Background: a small robot's shin stands on two side plates that pivot at the ankle. The outer one is driven by the ankle servo; this inner one runs in a ball bearing. Two are needed a year.

Heights are from the ankle axis.
- Bearing: 4 mm bore, 2.5 mm wide. Leave 0.7 mm beside it, and put no load along the axis; the driven side fixes that.
- Shin bar: 12 mm front to back, from 18.3 to 23.3 mm up. Its end is 2.1 mm beyond the bearing's face, towards the robot's middle, and has two pilots at 20.8 mm, 7.5 mm apart, for M2 × 5 screws that need 3.4 mm of thread.
- Just above, the thigh's round end turns in the same plane. Its lowest point is at 24.0 mm.
- There must be a place to tie a servo lead.
- Load across the bearing: about 4 N.

The thigh's end at 24.0 mm limits the height, so the link stops level with the top of the bar at 23.3 mm. That leaves no material above the bar for a closed notch. I use an open lap: a step whose shoulder bears on the bar's underside, so the weight doesn't hang on the screws. The lap is 1.6 mm thick, which gives the screws their 3.4 mm, and its root is rounded.

The rest of the link is 3 mm thick and 12 mm wide, with a 13 mm eye round the axle. The axle is printed on: 3.8 mm across, to slide in the 4 mm bore, and 2.9 mm long, of which 2.2 mm is in the bearing. A slot of 3.6 × 4.6 mm in the shank takes a tie.

PLA, printed with the face away from the bearing down: the axle stands upright and needs no support.

The model, in FreeCAD:

```python
"""Shin bearing link, lying down: x is the height over the ankle axis, z = 0 the face beside the bearing, and the axle points to +z."""

import math
import FreeCAD as App
import Part
from FreeCAD import Vector

SHIN = 30.5
CLEAR = 2.3
BEARING_BORE = 4
BEARING_W = 2.5
LEAD_IN = 0.3
SLIP = 0.2                      # play of a printed fit that a finger pushes home: no bearing ring is pressed
END_PLAY = 0.7                  # between bearing and link: the axle slides in the inner ring, and takes up a taller servo and the prints' error
BOX_W = 14.4
HOLE_PITCH = 7.5
LINK_W, EYE_D, LAP_T = 12, 13, 1.6          # LAP_T: what is left under a screw's head
IDLE_LINK_T = 3
STUB_D, STUB_L = BEARING_BORE - SLIP, END_PLAY + BEARING_W - LEAD_IN
TIE_AT = 8.6
TIE_L = 3.6
TIE_W = 4.6
BAR_T = 5
SHIN_BAR_AT = SHIN - BOX_W / 2 - BAR_T / 2
Z = Vector(0, 0, 1)


def span(x, y, z):
    """A block between two values on each axis."""
    return Part.makeBox(x[1] - x[0], y[1] - y[0], z[1] - z[0], Vector(x[0], y[0], z[0]))


def bore(at, way, d, depth):
    """A flat-bottomed hole from a point on a face."""
    return Part.makeCylinder(d / 2, depth, at, way)


def link_outline(length, eye):
    """The one shape that all links are stretched from: an eye on the axis, and a shank along x."""
    side = LINK_W / 2
    neck = math.sqrt((eye / 2) ** 2 - side ** 2)    # where the eye meets the shank's sides
    r = 0.8
    mid = r * (1 - math.sqrt(0.5))
    edges = [
        Part.Arc(Vector(neck, side, 0), Vector(-eye / 2, 0, 0), Vector(neck, -side, 0)),
        Part.LineSegment(Vector(neck, -side, 0), Vector(length - r, -side, 0)),
        Part.Arc(Vector(length - r, -side, 0), Vector(length - mid, mid - side, 0), Vector(length, r - side, 0)),
        Part.LineSegment(Vector(length, r - side, 0), Vector(length, side - r, 0)),
        Part.Arc(Vector(length, side - r, 0), Vector(length - mid, side - mid, 0), Vector(length - r, side, 0)),
        Part.LineSegment(Vector(length - r, side, 0), Vector(neck, side, 0)),
    ]
    return Part.Face(Part.Wire([e.toShape() for e in edges]))


def stub(x):
    """Axle for the MR74 bearing: a sliding fit in the inner ring, so that the horn alone places the joint along its axis"""
    axle = Part.makeCylinder(STUB_D / 2, STUB_L - LEAD_IN, Vector(x, 0, 0))
    tip = Part.makeCone(STUB_D / 2, STUB_D / 2 - LEAD_IN, LEAD_IN, Vector(x, 0, STUB_L - LEAD_IN))
    return axle.fuse(tip)


def cut_lap(link, along, floor, face):
    """The step in a link that a bar or box is let into, rounded at its root."""
    room = span(along, (-LINK_W, LINK_W), (floor, face + 1))
    room = room.makeFillet(LEAD_IN, [e for e in room.Edges if e.BoundBox.YLength > LINK_W])
    return link.cut(room)


def screw_pair(x, z0, z1):
    return [bore(Vector(x, side * HOLE_PITCH / 2, z0), Z, CLEAR, z1 - z0) for side in (1, -1)]


def end_lap(shoulder):
    """An open lap. Its shoulder bears on the bar, so that the weight passes by form and the screws only clamp."""
    return shoulder, shoulder + BOX_W


length = SHIN_BAR_AT + BAR_T / 2
screws_at = SHIN_BAR_AT
thickness = IDLE_LINK_T
lap = end_lap(SHIN_BAR_AT - BAR_T / 2)

link = link_outline(length, EYE_D).translated(Vector(0, 0, -thickness)).extrude(Z * thickness)
link = link.makeChamfer(0.3, [e for e in link.Edges if abs(e.BoundBox.ZMax + thickness) < 1e-3])
link = cut_lap(link, lap, LAP_T - thickness, 0)
for hole in screw_pair(screws_at, -thickness, 0):
    link = link.cut(hole)
link = link.cut(span((TIE_AT - TIE_L / 2, TIE_AT + TIE_L / 2), (-TIE_W / 2, TIE_W / 2), (-thickness, 0)))
link = link.fuse(stub(0)).removeSplitter()

result = link
Part.show(result)
```
